When a gripping frame comes down round a soft block of aerated concrete that stands off-centre, this part must push the frame sideways before the grips touch the block. It sits on the inner face of a side beam. Take that face as y = 0 and depth downward from the frame's top datum. The beam runs from depth 110 to 360, with 24 mm corner radii. The open grips stand out to y = 115, at depths of 8 to 82. A centred block's side is at y = 165; it may stand 100 mm nearer. The push can reach 8 kN on one part if the trolley's brake sticks. The plant needs 72 a year.

The block meets the lowest end first, so the part must start almost flush with the beam and grow upward. It is a wedge, cut from S355 plate and welded on edge.

At the bottom it stands out only 5 mm, so a block 100 mm nearer, at y = 65, still enters. The edge then slopes out to 120 mm over a height of 187 mm, about 32° from upright. The nose is 5 mm beyond the open grips, so the block's edge passes them without touching. A 15 mm upright land ends the slope, so that the block does not ride on a corner.

The root runs from depth 134 to 336, which is exactly the flat of the beam between its corner radii.

Strength hardly matters: 8 kN on a root 202 mm tall gives a few N/mm². The 25 mm thickness is there for the block, which a thin edge would cut.

The part in CadQuery (millimetres):

```python
"""Cake guide, drawn upside down: x runs out from the beam's face (the brief's y), and y is the depth below the datum."""

import cadquery as cq

CAKE = (4800, 600, 1200)
FRAME_GAP = 110  # from the frame's top datum down to the beam
BEAM_W, BEAM_H, BEAM_WALL = 250, 250, 12
BEAM_Y = 590
BEAM_IN = BEAM_Y - BEAM_W / 2
BEAM_BACK = FRAME_GAP + BEAM_H
CAKE_GUIDE_T = 25
JAW_WORK = 50
JAW_GAP = CAKE[1] + 2 * JAW_WORK
CAKE_GUIDE_PROUD = 5  # of the open pads, so that these pass the cake's edge
CAKE_GUIDE_REACH = BEAM_IN - JAW_GAP / 2 + CAKE_GUIDE_PROUD


def plate(outline, thickness):
    """Cut plate about z = 0."""
    return cq.Workplane("XY").polyline(outline).close().extrude(thickness / 2, both=True)


near, far = FRAME_GAP + 2 * BEAM_WALL, BEAM_BACK - 2 * BEAM_WALL

result = plate([(0, near), (CAKE_GUIDE_REACH, near), (CAKE_GUIDE_REACH, near + 15), (5, far), (0, far)], CAKE_GUIDE_T)
```
